Back wall of an antistatic glove box: clear, gas-tight, and the place where two cords come in.

The aluminium frame's grooves are 850 mm apart at their bottoms in width and 655 mm in height, with lips 10 mm deep. A conductive rubber channel in them grips a 3 mm edge. Its hollow back, 3 mm thick, gives as the pane grows.

Each cord enters through a lead-in: two rings, 88 mm outside and 50 mm in the bore, that clamp the pane and a sponge membrane between them with three M4 screws on a 70 mm circle. Plugs up to 40 mm must pass. Put one lead-in high up near each side, so that cords stay off the work floor, with room round the rings for fingers.

Overpressure reaches 75 Pa. Charge must drain to the frame below 1 GΩ. Temperatures run from -10 to +60 °C, and cleaning is with water and mild detergent. The whole box may weigh 30 kg, so keep this light. Yearly need: 300.

Clear, draining and light points to dissipative polycarbonate sheet, cut on a router. I keep it 3 mm all over, as the channel wants. The gas pushes with only 75 Pa x 0.55 m² = 41 N, spread over 3 m of edge, while 6 mm sheet would add 2 kg.

The pane is 844 x 649 mm, 3 mm short of the groove's bottom all round. The lips still hold 7 mm of it, and the channel's hollow back takes up growth: about 1.8 mm more than the aluminium over 50 K in width.

The two lead-in holes are 50 mm, the same as the rings' bore, so a 40 mm plug passes freely. They lie 351 mm either side of the middle and 252.5 mm above it. That is well into the upper corners, yet leaves about 20 mm between the rings and the frame's lips. Three 4.5 mm screw holes surround each, with nearly 8 mm of sheet between them and the bore.

CAD program (CadQuery, mm):

```python
"""Rear pane."""

import cadquery as cq

BOTH = (-1, 1)
WIDTH, TOP = 890, 700
BASE = 5
HEIGHT = TOP - BASE
TUBE = 20
PANE = 3
CHANNEL = 3
LEAD_X = 351
LEAD_Z = 605
LEAD_BORE = 50
LEAD_CIRCLE = 70
LEAD_TURN = 40
FREE_4 = 4.5


def clear(span):
    """The length of the bar between two square corners."""
    return span - 2 * TUBE


REAR_Z = BASE + HEIGHT / 2

result = cq.Workplane("XY").box(
    clear(WIDTH) - 2 * CHANNEL, clear(HEIGHT) - 2 * CHANNEL, PANE, centered=(True, True, False)
)

for k in BOTH:
    holes = (
        cq.Workplane("XY", origin=(k * LEAD_X, LEAD_Z - REAR_Z, 0))
        .circle(LEAD_BORE / 2)
        .polarArray(LEAD_CIRCLE / 2, LEAD_TURN, 360, 3)
        .circle(FREE_4 / 2)
        .extrude(PANE)
    )
    result = result.cut(holes)
```
